One side of a drone's nose: it carries the tilting camera's right pivot and the servo that tilts it. 500 a year.

Origin on the tilt axis, x to the aircraft's left, y aft.
- Two plates lie at z = ±15, each with an M3 hole at (-15.3, 7); they end at x = -20.
- The camera's cradle turns on the axis. It sweeps a radius of 13.5 mm within x = ±11.2, 9 mm out to x = ±13.2 and, with its spring, 4 mm out to x = ±15.2. Ahead of the axis the camera's lens sweeps a radius of 21 mm within x = ±8, as it tilts from 30° down to 60° up. A 3 x 8 mm steel pin on the axis must reach from this piece to x = -10.5; the camera's side is at -9.5.
- Servo: axis y = 25, case from y = 19 to 42 and 11.5 mm high, its back at x = -15.2, lugs resting at x = -3 with holes at y = 16.7 and 44.3. It gives 0.2 N m at most, through a gear that meets the cradle's at y = 12.5.
- The opposite cheek begins at x = 15.5, with 2.4 mm holes at y = 34.5, z = ±9.
- A spring's leg ends at (-14.9, 13.5, 3.55) and pushes toward +z with 0.8 N.

Posts, pillars and bosses stand out from a plate here in several directions. At 500 a year, sintered nylon makes them in one piece without a mould.

The plate is 4 mm thick, from x = -15.5 to -19.5, just inside the edge of the neighbouring plates. Bosses at top and bottom take knurled M3 inserts. A seat 3 mm deep is drilled on the axis, 0.08 mm under the pin's size and with a shoulder at its end, and the pin then reaches x = -10.5. It cannot work out, because the camera's side is 1 mm further on.

Two posts carry the servo's lugs at x = -3. The servo's 200 N mm is 16 N at its gear's teeth, 12.5 mm from its axis. The teeth meet 4.2 mm ahead of the near screw, and the screws are 27.6 mm apart, so the near one takes 18 N and the far one 2 N the other way. Two 5.2 mm pillars run across to the opposite cheek and hold both 31 mm apart. A 2 mm peg beyond the spring's leg takes its push. Ten spoke-like openings around the pivot lighten the plate.

The model, in FreeCAD:

```python
"""Right cheek."""

import math
import FreeCAD as App
import Part
from FreeCAD import Vector

GAP = 30
INSERT_D = 4
INSERT_L = 4
PILOT_D = 1.7
NOSE_SCREW = (15.3, -120)
TILT_Y = -127
MODULE = 1
TEETH = 25
SERVO_Y = TILT_Y + MODULE * TEETH
CHEEK_IN, CHEEK_OUT, CHEEK_END = 15.5, 19.5, -89
PIVOT_D = 3
PIVOT_SEAT = 3
PIVOT_PRESS = 0.08
COIL_WIRE = 0.5
COIL_D = 7.1
COIL_TURNS = 5.5
COIL_PITCH = 0.55
COIL_X = -14.9
COIL_LEGS = (13.5, 7.5)
COIL_TIPS = [(COIL_X, COIL_LEGS[0], COIL_D / 2), (COIL_X + COIL_TURNS * COIL_PITCH, COIL_LEGS[1], -COIL_D / 2)]
SERVO_LUG_X = -3
SERVO_HOLES = (-8.3, 19.3)
TIE_Y, TIE_DZ = -92.5, 9
X_AXIS = Vector(1, 0, 0)


def outline(x, corners):
    """A face at x through corners (y, z) or (y, z, radius)."""
    runs = []
    for k, corner in enumerate(corners):
        before, here, after = (Vector(x, *corners[i % len(corners)][:2]) for i in (k - 1, k, k + 1))
        if len(corner) == 2:
            runs.append([here])
            continue
        a, b = (before - here).normalize(), (after - here).normalize()
        half = a.getAngle(b) / 2
        reach = corner[2] / math.tan(half)
        middle = here + (a + b).normalize() * (corner[2] * (1 / math.sin(half) - 1))
        runs.append([here + a * reach, middle, here + b * reach])
    edges = []
    for run, following in zip(runs, runs[1:] + runs[:1]):
        if len(run) == 3:
            edges.append(Part.Arc(*run).toShape())
        if (following[0] - run[-1]).Length > 1e-6:
            edges.append(Part.LineSegment(run[-1], following[0]).toShape())
    return Part.Face(Part.Wire(edges))


def both_flanks(half):
    """Corners at +z, and their mirror images."""
    return half + [(y, -z, *rest) for y, z, *rest in reversed(half)]


def spring_lug(x, tip):
    """A pin from the face at x, outside the spring's leg that ends at tip."""
    way = math.copysign(1, tip[0] - x)
    base = Vector(x, tip[1] - 1.2, tip[2] + math.copysign(1 + COIL_WIRE / 2, tip[2]))
    return Part.makeCylinder(1, 1.8, base, Vector(way, 0, 0))


def cheek_blank():
    """The left cheek's plate, with its spoked window, screw bosses and the seat of its pivot pin."""
    r, end = GAP / 2, CHEEK_END - TILT_Y
    screw_y = NOSE_SCREW[1] - TILT_Y
    plate = outline(CHEEK_IN, both_flanks([(-r, r, r), (end, r), (end, 9), (end + 9, 4.5, 2)]))
    cheek = plate.extrude(Vector(CHEEK_OUT - CHEEK_IN, 0, 0))
    for s in (-1, 1):
        corner = Vector(CHEEK_IN + 0.1 - 7.8 / 2, screw_y - 8 / 2, s * (r - 3.2) - 6.4 / 2)
        cheek = cheek.fuse(Part.makeBox(7.8, 8, 6.4, corner))
    cheek = cheek.removeSplitter()

    window = outline(CHEEK_OUT, [(2.2, 0, 0.45), (10.8, -2.3, 1.5), (10.8, 2.3, 1.5)]).extrude(Vector(-9, 0, 0))
    for k in range(10):
        cheek = cheek.cut(window.rotated(Vector(0, 0, 0), X_AXIS, 36 * k))

    # The pin is trapped between the seat's shoulder and the camera
    shoulder = Vector(CHEEK_IN + PIVOT_SEAT, 0, 0)
    seat_r = (PIVOT_D - PIVOT_PRESS) / 2
    cheek = cheek.cut(Part.makeCylinder(seat_r, PIVOT_SEAT + 1, shoulder, -X_AXIS))
    cheek = cheek.cut(Part.makeCone(seat_r, 0, seat_r / math.tan(math.radians(118 / 2)), shoulder, X_AXIS))
    cheek = cheek.cut(Part.makeCylinder(0.75, 5, shoulder - X_AXIS, X_AXIS))

    for s in (-1, 1):
        for radius, length in ((INSERT_D / 2, 2 * INSERT_L), (1.6, 2 * INSERT_L + 2)):
            base = Vector(NOSE_SCREW[0], screw_y, s * r - length / 2)
            cheek = cheek.cut(Part.makeCylinder(radius, length, base))
    return cheek


blank, servo = cheek_blank(), SERVO_Y - TILT_Y
cheek = blank.mirror(Vector(0, 0, 0), X_AXIS).fuse(spring_lug(-CHEEK_IN, COIL_TIPS[0]))

# Servo posts and two ties to the left cheek
for y in SERVO_HOLES:
    corner = Vector(-CHEEK_IN, servo + y + math.copysign(0.3, y) - 4.8 / 2, -7 / 2)
    cheek = cheek.fuse(Part.makeBox(CHEEK_IN + SERVO_LUG_X, 4.8, 7, corner))
for y in SERVO_HOLES:
    cheek = cheek.cut(Part.makeCylinder(PILOT_D / 2, 14, Vector(SERVO_LUG_X - 14 / 2, servo + y, 0), X_AXIS))
for s in (-1, 1):
    y, z = TIE_Y - TILT_Y, s * TIE_DZ
    cheek = cheek.fuse(Part.makeCylinder(2.6, 2 * CHEEK_IN, Vector(-CHEEK_IN, y, z), X_AXIS))
    cheek = cheek.cut(Part.makeCylinder(PILOT_D / 2, 15, Vector(CHEEK_IN - 15 / 2, y, z), X_AXIS))

result = cheek.removeSplitter()
Part.show(result)
```
